A 15 litre tank of disinfectant rides in a tray above the frame of a mobile robot. Four of these supports carry the tray.

1. Datum: the top of the frame rails. The tray's flat underside lies 55 mm above it.
2. The rails are 20 mm wide stainless 304 tubes, 120 mm to each side of the robot's middle. One support stands near each corner of the tray, which is 1.2 mm 304 sheet, 300 x 246 mm.
3. Tank, liquid and tray weigh 17 kg together. A hard stop against an obstacle, at 0.4 g, adds a forward push of 17 N on each support, and moves about 22 N of weight onto each front one.
4. Disinfectant may run down the supports.
5. The tray is never taken off the frame.
6. We need 80 a year.

Strength hardly matters here. A front post carries 42 N of weight and 22 N from the hard stop, or 64 N. On the 108 mm² section of a 20 x 20 x 1.5 mm tube that is 0.6 MPa. The forward push of 17 N over 55 mm bends it with 0.9 N m, which adds 1.5 MPa.

What decides the section is the joint. A 20 mm square tube is as wide as the rail, so it stands on it edge to edge and can be welded all round. It also gives the thin tray a broad footing instead of a point. 304 matches both neighbours and needs no coating under the drips, provided that spills are rinsed off with water: a disinfectant with hypochlorite pits 304 where it is left to dry.

The post is a plain length sawn square at 55 mm, without holes. Both ends are closed by what they are welded to.

CAD program (CadQuery, mm):

```python
"""Tray post, drawn lying along x with its middle at the origin. On the robot x points up, and the end at x = -27.5 stands on the rail."""

import cadquery as cq

FLOOR_Z = 128  # from the ground to the underside of the floor plate that the rails lie on
FLOOR_T = 2
TUBE = 20
TUBE_WALL = 1.5
TUBE_R = 2
TRAY_Z = 205
FLOOR_TOP = FLOOR_Z + FLOOR_T
RAIL_TOP = FLOOR_TOP + TUBE

length = TRAY_Z - RAIL_TOP
inside = TUBE - 2 * TUBE_WALL

bore = cq.Workplane("XY").box(length, inside, inside).edges("|X").fillet(TUBE_R - TUBE_WALL)
tube = cq.Workplane("XY").box(length, TUBE, TUBE).edges("|X").fillet(TUBE_R).cut(bore)

result = tube
```
